We need the third reduction gear for a small robot's wheel drive. It takes its turn from a 12-tooth pinion and passes it to a 36-tooth output gear, and it should slow the first mesh 31:12.

All teeth are module 0.5, 20°. The driving pinion is shifted by +0.4 module and the output gear by −0.4. It turns on a fixed, hardened 3 mm pin. The driving pinion's axis is 10.75 mm away and the output's 12 mm.

Heights from the bronze shim it rests on: driving pinion up to 3.4, output gear from 4.25 to 9.25, and a fixed stop at 9.7. The housing wall comes within 8.4 mm of the pin's axis.

At stall the output gear's teeth carry 133 N. Normal running is up to 660 rpm in grease. Yearly need: 12,000.

The 12 mm centre distance fixes the second set of teeth: 24 mm / 0.5 less 36 leaves 12. So this is a 31-tooth wheel and a 12-tooth pinion in one piece.

There is no room for a run-out groove between them, so a hob can't cut the pinion. Metal injection moulding forms both at once, and 12,000 a year carries the mould. The steel is 42CrMo4. At stall the pinion tooth sees 133 / (5 × 0.5 × 0.3), about 180 MPa, in bending, which this steel would bear unhardened. It is hardened for the pressure where the teeth touch: with 190 for steel on steel and 2.5 for 20° teeth, 190 × 2.5 × √(133 / (5 × 6) × 4 / 3) is about 1,150 MPa.

The pinion is shifted outward by 0.4 module. That avoids undercut and leaves 1.06 mm between tooth root and bore, where an unshifted one would have 0.86. The wheel is shifted inward by the same amount to suit its mate, and at 16.1 across it clears the housing.

The wheel is 3.2 wide and the pinion 6.2, which covers the output gear's full 5 mm. At 9.4 overall the gear floats 0.3. The bore is ground to 3.03 after hardening and runs straight on the pin.

The model, in build123d:

```python
"""Third gear."""

from math import acos, cos, degrees, pi, radians, sin, tan
from build123d import *

OFFSET = 7
MODULE, PRESSURE_ANGLE, SHIFT, BACKLASH = 0.5, 20, 0.4, 0.04
MOTOR_TEETH, PINION_TEETH, OUTPUT_TEETH = 10, 12, 36
WHEEL_TEETH = {"First": 25, "Second": 31, "Third": 31}
WHEEL_WIDTH = {"First": 2.2, "Second": 2.8, "Third": 3.2}
PINION_WIDTH = {"First": 4.1, "Second": 4.1, "Third": 6.2}
GEAR_PIN_D = 3
SHORT_PIN_BEARING = 245
RUNNING_PLAY = 0.03


def polar(radius, angle):
    return Vector(radius * cos(radians(angle)), radius * sin(radians(angle)))


def slope(angle):
    return tan(radians(angle))


def centre_distance(teeth, mate):
    return MODULE * (teeth + mate) / 2


FIRST_STAGE = centre_distance(MOTOR_TEETH, WHEEL_TEETH["First"])
LAST_STAGE = centre_distance(PINION_TEETH, OUTPUT_TEETH)
LONG_PIN_AT = polar(FIRST_STAGE, degrees(acos((FIRST_STAGE**2 + OFFSET**2 - LAST_STAGE**2) / (2 * FIRST_STAGE * OFFSET))))
SHORT_PIN_AT = LONG_PIN_AT + polar(centre_distance(PINION_TEETH, WHEEL_TEETH["Second"]), SHORT_PIN_BEARING)
GEAR_AT = {"First": LONG_PIN_AT, "Second": SHORT_PIN_AT, "Third": LONG_PIN_AT}
GEAR_LENGTH = {gear: WHEEL_WIDTH[gear] + PINION_WIDTH[gear] for gear in GEAR_AT}
UP = (Align.CENTER, Align.CENTER, Align.MIN)


def gear_section(teeth, shift):
    """Involute teeth, the first on +x."""
    pitch = MODULE * teeth / 2
    base = pitch * cos(radians(PRESSURE_ANGLE))
    tip, root = pitch + MODULE * (1 + shift), pitch - MODULE * (1.25 - shift)
    thick = MODULE * (pi / 2 + 2 * shift * slope(PRESSURE_ANGLE)) - BACKLASH

    def involute(radius):
        pressure = acos(min(base / radius, 1))
        return tan(pressure) - pressure

    def flank(radius, tooth, side):
        half = thick / (2 * pitch) + involute(pitch) - involute(radius)
        return polar(radius, tooth * 360 / teeth + side * degrees(half))

    start = max(base, root)
    radii = (start, (2 * start + tip) / 3, tip)
    with BuildSketch() as section:
        with BuildLine():
            for tooth in range(teeth):
                for side in (-1, 1):
                    ThreePointArc(*[flank(radius, tooth, side) for radius in radii])
                    if root < base:
                        Line(flank(root, tooth, side), flank(base, tooth, side))
                Line(flank(tip, tooth, -1), flank(tip, tooth, 1))
                Line(flank(root, tooth, 1), flank(root, tooth + 1, -1))
        make_face()
    return section.sketch


gear = "Third"
bore = GEAR_PIN_D + RUNNING_PLAY

with BuildPart() as compound:
    extrude(gear_section(WHEEL_TEETH[gear], -SHIFT), WHEEL_WIDTH[gear])
    extrude(Pos(Z=WHEEL_WIDTH[gear]) * gear_section(PINION_TEETH, SHIFT), PINION_WIDTH[gear])
    Cylinder(bore / 2, GEAR_LENGTH[gear], align=UP, mode=Mode.SUBTRACT)

result = compound.part
```
